The AUV steers by swinging its thruster ±15° in yaw inside a ring, and the ring ±15° in pitch inside a yoke. Design the ring; 12 a year.

The datum is the gimbal centre, x forward, z up. The thruster's body is a ball of radius 49 with flats at z ±46.9. Shoulder screws, 8 × 12 with a 16 mm washer, enter those flats from outside through flanged bushes: 10 mm outside, 9 long plus a 1 mm flange. The yoke's bush flanges face the ring at y ±62.1, and their M6 pivot screws thread into it.

The front face, at x = 12, carries a lever on M4 screws at (y, z) = (±11, −56) with 3 mm dowels at (±5.5, −56), and an arm at (−52, −25.5) and (−47.5, −33). The pitch actuator pushes the lever with up to 780 N at z = −56. Around the ring, the tail's inside radius is 73.7 mm. It runs in sea water.

Two crossed pivot axes must meet in one point, so I turn the ring as a 26 mm wide zone of a ball of radius 64 mm about that point, then mill and drill it from the same centre. 6061, anodised, is light and suits the sea.

The bore of radius 51 leaves 2 mm round the thruster's ball at every angle. Top and bottom are flat inside at ±48: from the body's flats that is one bush flange plus 0.1 mm of play. The wall there is 16 mm, enough for the 9 mm bush seat and a 17 mm counterbore, 7 deep, that sinks the washer and all but 0.4 mm of the screw head. The sides are milled to ±62, which gives the yoke's bushes the same 0.1 mm, and their 11 mm walls hold the M6 threads.

At 780 N each side carries at most 390 × 56 = 21,800 N mm. Across 11 × 26 mm, less the thread, that is about 18 MPa.

The model, in CadQuery:

```python
"""Gimbal ring."""

import math
import cadquery as cq

SIDES = (1, -1)
GIMBAL_R, GIMBAL_X, GIMBAL_BORE_R, GIMBAL_SIDE, GIMBAL_SEAT = 64, (-14, 12), 51, 62, 48
BUSH_D = 10
BUSH_L = 9
PIVOT_M = 6
THRUST_WASHER = (8.4, 16, 1.6)  # under each head; the shortest shoulder still stands 0.3 over the stack, so it always seats first
PIN_D = 3
PIN_L = 8
HORN_PIN_Y = 5.5
PITCH_LEVER = 56
HORN_SCREW_Y = 11
ARM_SCREWS = ((-52, -25.5), (-47.5, -33))
SCREW_CLEARANCE = 4.5  # M4


def leg(radius, side):
    return math.sqrt(radius ** 2 - side ** 2)


GIMBAL_SCREWS = [*((s * HORN_SCREW_Y, -PITCH_LEVER) for s in SIDES), *ARM_SCREWS]

# Spherical band with flat sides
width = GIMBAL_X[1] - GIMBAL_X[0]
ring = (
    cq.Workplane("XY")
    .moveTo(GIMBAL_X[0], GIMBAL_SEAT - 2)
    .lineTo(GIMBAL_X[0], leg(GIMBAL_R, GIMBAL_X[0]))
    .threePointArc((0, GIMBAL_R), (GIMBAL_X[1], leg(GIMBAL_R, GIMBAL_X[1])))
    .lineTo(GIMBAL_X[1], GIMBAL_SEAT - 2)
    .close()
    .revolve(360, (0, 0, 0), (1, 0, 0))
    .intersect(
        cq.Workplane("XY")
        .box(width, 2 * GIMBAL_SIDE, 2 * (GIMBAL_R + 1))
        .translate((sum(GIMBAL_X) / 2, 0, 0))
    )
)

# Round bore with a flat seat at each bush
seat_y = leg(GIMBAL_BORE_R, GIMBAL_SEAT)
bore = (
    cq.Workplane("YZ", origin=(-GIMBAL_R, 0, 0))
    .moveTo(-seat_y, -GIMBAL_SEAT)
    .lineTo(seat_y, -GIMBAL_SEAT)
    .threePointArc((GIMBAL_BORE_R, 0), (seat_y, GIMBAL_SEAT))
    .lineTo(-seat_y, GIMBAL_SEAT)
    .threePointArc((-GIMBAL_BORE_R, 0), (-seat_y, -GIMBAL_SEAT))
    .close()
    .extrude(2 * GIMBAL_R)
    .edges("|X")
    .fillet(10)
)
ring = ring.cut(bore)

# Screw, pivot and bush holes
ring = (
    ring.cut(
        cq.Workplane("YZ", origin=(GIMBAL_X[0] - 1, 0, 0))
        .pushPoints(GIMBAL_SCREWS)
        .circle(SCREW_CLEARANCE / 2)
        .extrude(width + 2)
    )
    .cut(cq.Workplane("XZ").circle(PIVOT_M / 2).extrude(GIMBAL_R, both=True))
    .cut(cq.Workplane("XY").circle(BUSH_D / 2).extrude(GIMBAL_R + 1, both=True))
)

# Reamed for dowels, which are tight in one piece and slip into the other.
pin_d = PIN_D + 0.05
pin_depth = PIN_L / 2 + 1
pin_hole = (
    cq.Workplane("XZ")
    .polyline([(1, 0), (1, pin_d / 2), (-pin_depth, pin_d / 2), (-pin_depth - 0.3 * pin_d, 0)])
    .close()
    .revolve(360, (0, 0, 0), (1, 0, 0))
)

for s in SIDES:
    washer_seat = (
        cq.Workplane("XY", origin=(0, 0, s * (GIMBAL_SEAT + BUSH_L)))
        .circle((THRUST_WASHER[1] + 1) / 2)
        .extrude(s * (GIMBAL_R - GIMBAL_SEAT - BUSH_L + 1))
    )
    ring = ring.cut(washer_seat)
    ring = ring.cut(pin_hole.translate((GIMBAL_X[1], s * HORN_PIN_Y, -PITCH_LEVER)))

result = ring
```
